Design the wheel body for a light indoor robot. It goes straight onto a gearmotor's shaft, and a stretched rubber ring forms the tread.

- Shaft: 4 mm, with a flat 1.5 mm from its axis. The flat starts 0.4 mm outside the wheel's inner face, and the shaft ends 10 mm outside that face.
- Axle height 56 mm, with about 1 mm of rubber on the rim.
- Torque: 59 mN m at a sudden reversal, either way.
- Load: 6 N in use, 60 N when someone leans on the robot.
- The motor's screws are behind the wheel, so it must come off and go back by hand with no more than 50 N, and not fall off in use.
- Dry rooms.
- 20 a year, at very low cost and with no tooling.

At 20 a year a routed MDF disc is the cheap answer: 110 mm across for the axle height, and 10 mm thick to use the whole shaft. Bore and rim are cut in one set-up, so they run true to each other.

Torque goes through a D-shaped bore, not through friction. The flat drives along nearly the whole thickness of the disc, at an estimated 8 MPa at a reversal.

A bore that was tight all along would take too much force to push on. So the first 8.5 mm slides with 0.04 mm of play, and only the last 1.5 mm is 0.1 mm tight. About 40 N should push it on or pull it off; that is to be tested, as MDF varies.

A round cutter can't leave sharp corners, so the sliding part has small pockets beside the flat, where the shaft's edges find room. A 0.4 mm chamfer at the inner face leads the shaft in and clears its round part, where the flat hasn't begun.

The part in CadQuery (millimetres):

```python
"""Wheel disc. A push fit with no hub. The D bore slides on the shaft, and the whole length of the flat drives it (8 MPa at a reversal).
It is tight only over its last GRIP_L, so that some 40 N push it on, which the gearhead bears."""

import cadquery as cq

WHEEL_D = 110
WHEEL_T = 10
BORE_PLAY, BORE_PRESS, GRIP_L, GRIP_R, RELIEF_D, RELIEF_L, LEAD_IN = 0.04, 0.1, 1.5, 1.25, 2, 4.3, 0.4
SHAFT_D = 4
SHAFT_FLAT = 1.5


def d_section(oversize, corner):
    """The output shaft's section at its flat, with the round corners that a cutter leaves."""
    return (
        cq.Sketch()
        .circle((SHAFT_D + oversize) / 2)
        .push([(0, SHAFT_FLAT + oversize / 2 + SHAFT_D / 2)])
        .rect(SHAFT_D, SHAFT_D, mode="s")
        .reset()
        .vertices(">Y")
        .fillet(corner)
        .reset()
    )


grip = cq.Workplane("XY").placeSketch(d_section(-BORE_PRESS, GRIP_R)).extrude(WHEEL_T)
slide = cq.Workplane("XY").placeSketch(d_section(BORE_PLAY, RELIEF_D / 2)).extrude(WHEEL_T - GRIP_L)
relief = (  # room for the flat's edges
    cq.Workplane("XY")
    .center(0, SHAFT_FLAT + (BORE_PLAY - RELIEF_D) / 2)
    .slot2D(RELIEF_L, RELIEF_D)
    .extrude(WHEEL_T - GRIP_L)
)
mouth = SHAFT_D / 2 + LEAD_IN

result = (
    cq.Workplane("XY")
    .circle(WHEEL_D / 2)
    .extrude(WHEEL_T)
    .cut(grip)
    .cut(slide.union(relief))
    .cut(cq.Workplane(obj=cq.Solid.makeCone(mouth, 0, mouth)))
)
```
